This ring is the frame of a small weighing housing. Datum: centre of the lower ring's top face, z up.

- Lower ring: 56 x 60 outside, corners cut by 3; recess 52 x 56, R4.5, 1.5 deep.
- Top cap: its spigot, 51.9 x 55.9, R4.5, enters 1.5 deep at z = 18. M3 screws at (0, ±21.5) reach down to z = 9.5.
- Both seams hold gaskets in 0.8 gaps.
- M3 x 40 screws at (±22.5, ±24.5) reach down to z = -34.
- A load-cell bracket hangs at z = -1.5: M3 at (±5, ±7), and 2 mm dowels at (0, -9) and (0, 12), 3 proud.
- M3 x 12 stop screws at (±6, -18.5) take 35 N upward.
- A 45 x 33 circuit board stands on M3 studs at (±18.5, ±12.5).
- Two sensor leads pass through near the rear; seen end-on, their plugs are 8 mm across corners.

Ten a year, wiped down often.

The ring must carry the cell below and the board above, so it is a frame with a web across it, milled from 6061-T6 from both sides.

The web is 5.5 mm thick. The dowel holes go 4 mm into it from below and leave a 1.5 mm floor, so the dowels cannot work out upward. They are 2.05 mm wide, a slip fit. The stop screws get threads through the full web.

Above the web the room is 48 x 52 mm, which leaves 4 mm walls. Its corners are cut by 9 mm to leave metal round the long screws, whose heads sit in counterbores at z = 6. Two lugs at front and rear hold the top cap's threads and stay 0.8 mm clear of the board.

A spigot below and a rebate above locate the neighbours. The outer wall starts at z = 0.8, which forms the lower seam. Two 9 mm holes pass the plugs. The ring is tumbled so that no edge cuts a wire, then anodised.

CAD program (CadQuery, mm):

```python
"""Upper band. The unit's frame: the cell hangs under its web, and the board stands on it."""

import cadquery as cq

M3 = 3
M3_CLEAR = 3.4
M3_COUNTERBORE = 6
DOWEL_FLOOR = 1.5
DOWEL_SLIP = 2.05
EDGE = 0.5  # chamfer on edges that show
LEAD_IN = 0.4
SPIGOT_PLAY = 0.1
FINGER_L = 43
BASE_T = 8
POST_L = 10
PLATE_T = 4.5
PLATE_GAP = 1
HUB_T = 6
BAND_X, BAND_Y, CORNER, CORNER_R = 56, 60, 3, 2
LOWER_CAP_H = 11
LOWER_BAND_H = 30
UPPER_BAND_H = 18
SEAM = 0.8
REBATE_X, REBATE_Y, REBATE_R, REBATE_H = 52, 56, 4.5, 1.5
ROOM_X, ROOM_Y, ROOM_CORNER, ROOM_R = 48, 52, 9, 6.5
WEB_T = 5.5
TIE_X, TIE_Y, TIE_L, TIE_GRIP = 22.5, 24.5, 40, 5.5  # the four screws through the bands
TOP_SCREW_Y = 21.5
LUG_R = 4.2
LUG_TAP = 9
WIRE_HOLE_D, WIRE_HOLE_X, WIRE_HOLE_Y = 9, 13.5, 20.5  # passes a JST PH plug end first
CELL_SCREW_Y = 18.5
FIXED_SCREW_X = 5
FIXED_SCREW_Y = 7
FIXED_DOWEL_YS = (-9, 12)
STOP_X = 6
BOARD_HOLE_X = 18.5
BOARD_HOLE_Y = 12.5
Z_BASE = FINGER_L
Z_HUB = Z_BASE + BASE_T + POST_L
Z_PLATE = Z_HUB + HUB_T
Z_LOWER_CAP = Z_PLATE + PLATE_T + PLATE_GAP
Z_LOWER_BAND = Z_LOWER_CAP + LOWER_CAP_H
Z_UPPER_BAND = Z_LOWER_BAND + LOWER_BAND_H
Z_TIE_HEAD = Z_LOWER_BAND + REBATE_H - TIE_GRIP + TIE_L


def four(x, y):
    return [(x, -y), (x, y), (-x, y), (-x, -y)]


TIES = four(TIE_X, TIE_Y)
FIXED_SCREWS = four(FIXED_SCREW_X, FIXED_SCREW_Y)
BOARD_SCREWS = four(BOARD_HOLE_X, BOARD_HOLE_Y)
TOP_SCREWS = [(0, -TOP_SCREW_Y), (0, TOP_SCREW_Y)]
FIXED_DOWELS = [(0, y) for y in FIXED_DOWEL_YS]
STOPS = [(-STOP_X, -CELL_SCREW_Y), (STOP_X, -CELL_SCREW_Y)]
WIRE_HOLES = [(-WIRE_HOLE_X, WIRE_HOLE_Y), (WIRE_HOLE_X, WIRE_HOLE_Y)]


def oblong(x0, x1, y0, y1, r):
    return [(x1, y0, r), (x1, y1, r), (x0, y1, r), (x0, y0, r)]


def centred(x, y, r):
    return oblong(-x / 2, x / 2, -y / 2, y / 2, r)


def octagon(x, y, cut, r):
    side = [(x / 2 - cut, -y / 2, r), (x / 2, cut - y / 2, r), (x / 2, y / 2 - cut, r), (x / 2 - cut, y / 2, r)]
    return side + [(-a, -b, r) for a, b, r in side]


def with_lugs(outline):
    """A pocket's outline with a lug at the front and at the rear for the top screws."""
    side, wall = outline[:len(outline) // 2], max(y for x, y, r in outline)
    tip = TOP_SCREW_Y - LUG_R
    side = side + [(LUG_R, wall, LUG_R), (LUG_R, tip, LUG_R - 1), (-LUG_R, tip, LUG_R - 1), (-LUG_R, wall, LUG_R)]
    return side + [(-a, -b, r) for a, b, r in side]


BAND = octagon(BAND_X, BAND_Y, CORNER, CORNER_R)
REBATE = centred(REBATE_X, REBATE_Y, REBATE_R)
SPIGOT = centred(REBATE_X - SPIGOT_PLAY, REBATE_Y - SPIGOT_PLAY, REBATE_R)
ROOM = octagon(ROOM_X, ROOM_Y, ROOM_CORNER, ROOM_R)
BOARD_ROOM = with_lugs(ROOM)


def prism(corners, z, height):
    """An outline extruded up from height z, each corner rounded to its own radius."""
    body = cq.Workplane("XY", origin=(0, 0, z)).polyline([(x, y) for x, y, r in corners]).close().extrude(height)
    for x, y, r in corners:
        body = body.edges(cq.selectors.NearestToPointSelector((x, y, z + height / 2))).fillet(r)
    return body


def from_below(points, diameter, depth):
    """Pins that cut blind holes up from the spigot's face."""
    return cq.Workplane("XY", origin=(0, 0, -REBATE_H)).pushPoints(points).circle(diameter / 2).extrude(depth)


seat, web = UPPER_BAND_H - REBATE_H, WEB_T - REBATE_H

spigot = prism(SPIGOT, -REBATE_H, REBATE_H + SEAM).faces("<Z").edges().chamfer(LEAD_IN)
band = (
    prism(BAND, SEAM, UPPER_BAND_H - SEAM)
    .faces(">Z").edges().chamfer(EDGE)
    .union(spigot)
    .cut(prism(REBATE, seat, REBATE_H))
    .cut(prism(BOARD_ROOM, web, UPPER_BAND_H))
)
band = (
    band.copyWorkplane(cq.Workplane("XY", origin=(0, 0, seat)))
    .pushPoints(TIES).cboreHole(M3_CLEAR, M3_COUNTERBORE, Z_UPPER_BAND + seat - Z_TIE_HEAD)
    .pushPoints(TOP_SCREWS).hole(M3, LUG_TAP)
    .pushPoints(FIXED_SCREWS).hole(M3_CLEAR)
    .cut(from_below(FIXED_DOWELS, DOWEL_SLIP, WEB_T - DOWEL_FLOOR))
    .cut(from_below(STOPS, M3, WEB_T))
    .pushPoints(BOARD_SCREWS).hole(M3)
    .pushPoints(WIRE_HOLES).hole(WIRE_HOLE_D)
)

result = band
```
